A 24 V holding brake needs a carrier for its coil: 1560 turns of 0.16 mm enamelled wire, about 93 ohms. The carrier is bonded into a ring-shaped recess in the brake's iron body. Measured from the recess floor and the common axis, the centre pole is 17.2 mm across, the recess 25.2 mm across and 21.5 mm deep. A slot 3 mm wide runs from the recess out through the body's rim, over the recess's full depth, and takes the coil's leads. An armature moves just above the recess, so nothing may stand out of it. The winding must be insulated from the iron to class F and may reach 120 °C. Some 20,000 are wanted each year.

Room is short, so the walls must be thin and still stand heat and winding tension. PPS with 40% glass does that and fills thin sections. It is moulded with a core for the bore and two jaws for the winding room.

The bobbin is 21 mm long, 0.5 mm short of the recess, and 25 mm across. The bore is 17.4 mm at its narrow end and opens by 0.5° a side. With a 19.4 mm barrel that leaves a wall of 0.8 to 1.0 mm. The cheeks are 0.8 mm at the rim and 0.9 mm at the barrel, so the jaws draw off freely.

Wound out to 24.8 mm, the room is about 2.7 x 19.3 = 52 mm². The copper takes 1560 x 0.0201 = 31 mm², or 60%, which careful layer winding can reach.

The bobbin leaves the outside of the winding bare: only enamel and (25.2 - 24.8) / 2 = 0.2 mm of air would part it from the iron. So before the bobbin is bonded in, the winding gets one turn of polyimide tape, 0.06 mm thick, from cheek to cheek; polyimide stands more than class F. That makes it 24.92 mm across, within the cheeks, and even a lap all round, at 25.04 mm, would enter the recess.

The model, in CadQuery:

```python
"""Brake bobbin."""

import math
import cadquery as cq

MOULDED_PLAY = 0.2
POLE_D = 17.2
BOBBIN_WALL, BOBBIN_D, BOBBIN_L, BOBBIN_BARREL, BOBBIN_DRAFT = 0.8, 25, 21, 19.4, 0.5
BOBBIN_SLOPE = 0.1  # the cheeks thicken toward the barrel


def tan(degrees):
    return math.tan(math.radians(degrees))


def bobbin_channel(radius):
    """Section of the winding room between the bobbin's cheeks, out to a radius."""
    cheek = lambda r: BOBBIN_WALL + BOBBIN_SLOPE * (BOBBIN_D - 2 * r) / (BOBBIN_D - BOBBIN_BARREL)
    barrel = BOBBIN_BARREL / 2
    corners = [
        (barrel, cheek(barrel)),
        (radius, cheek(radius)),
        (radius, BOBBIN_L - cheek(radius)),
        (barrel, BOBBIN_L - cheek(barrel)),
        (barrel, cheek(barrel)),
    ]
    return cq.Sketch().polygon(corners).vertices("<X").fillet(0.3).reset()


bore = (POLE_D + MOULDED_PLAY) / 2
channel = (
    cq.Workplane("XZ")
    .placeSketch(bobbin_channel(BOBBIN_D / 2))  # wound to 24.8, then one turn of polyimide tape
    .revolve(360, (0, 0, 0), (0, 1, 0))
)
bobbin = (
    cq.Workplane("XZ")
    .polyline([
        (bore + BOBBIN_L * tan(BOBBIN_DRAFT), 0),
        (BOBBIN_D / 2, 0),
        (BOBBIN_D / 2, BOBBIN_L),
        (bore, BOBBIN_L),
    ])
    .close()
    .revolve(360, (0, 0, 0), (0, 1, 0))
    .cut(channel)
)

result = bobbin
```
